- Passes the force of a hand-pumped jack from its piston to a screw that adjusts the jack's height: 59 kN, and 65 kN at overload.
- Datum: the piston's shoulder, on which the ram stands. Heights are up from it.
- The piston has a spigot, 22.04 mm across and 12 mm high, to be pressed in.
- A cap guides the ram in a 30 mm bore with an O-ring. Travel 105 mm.
- The screw is M20 x 2.5 and reaches 85 mm below its 29 mm head. Screwed home, the head's underside must be at 130 mm; it must extend by 60 mm.
- The screw's lower end carries a stop, 21 mm across and 9.3 mm long, which must travel with it and catch at full extension.
- The exposed length meets damp, grit and grease. 4,000 a year.

I make the ram 130 mm long, so the screw's head lands on its top face. Of the screw's 85 mm, 60 must come out, which leaves 25 mm for the thread at the top. At full load that thread sees about 65 MPa in shear.

Below it the bore opens to 21.5 mm. The 21 mm stop runs in it and catches under the thread. At the foot a 22 mm recess takes the spigot with a press fit; it is 14 mm deep, so the spigot never bottoms and the ram stands on the shoulder.

The outside is 29.9 mm, which slides in the 30 mm guide. The weakest place is the foot's end face inside its chamfer: 65 kN / 287 mm² = 227 MPa, easy for 42CrMo4. The ram is turned from both ends, then ground and hard chromed, since grit and rust on this surface would cut the O-ring.

CAD program (CadQuery, mm):

```python
"""Ram."""

import cadquery as cq

JACK_H = 199
RAM_D = 30
RELIEF_W = 2
PLAY = 0.05
CHAMFER = 1
BREAK = 0.5
FLOOR = 24
PISTON_H = 25
SPIGOT_D = 22
SPIGOT_L = 12
SCREW_D = 20
NUT_L = 25
RAM_BORE = 21.5
SADDLE_H = 20
RAM_Z = FLOOR + PISTON_H
RAM_L = JACK_H - SADDLE_H - RAM_Z

d = RAM_D - 2 * PLAY
result = (
    cq.Workplane("XY")
    .circle(d / 2)
    .extrude(RAM_L)
    .faces(">Z")
    .edges()
    .chamfer(CHAMFER)
    .cut(cq.Workplane("XY").circle(SCREW_D / 2).extrude(RAM_L))
    .cut(cq.Workplane("XY").circle(RAM_BORE / 2).extrude(RAM_L - NUT_L))
    .cut(cq.Workplane("XY").circle(SPIGOT_D / 2).extrude(SPIGOT_L + RELIEF_W))
    .faces("<Z")
    .edges(cq.selectors.RadiusNthSelector(0))
    .chamfer(BREAK)
)
```
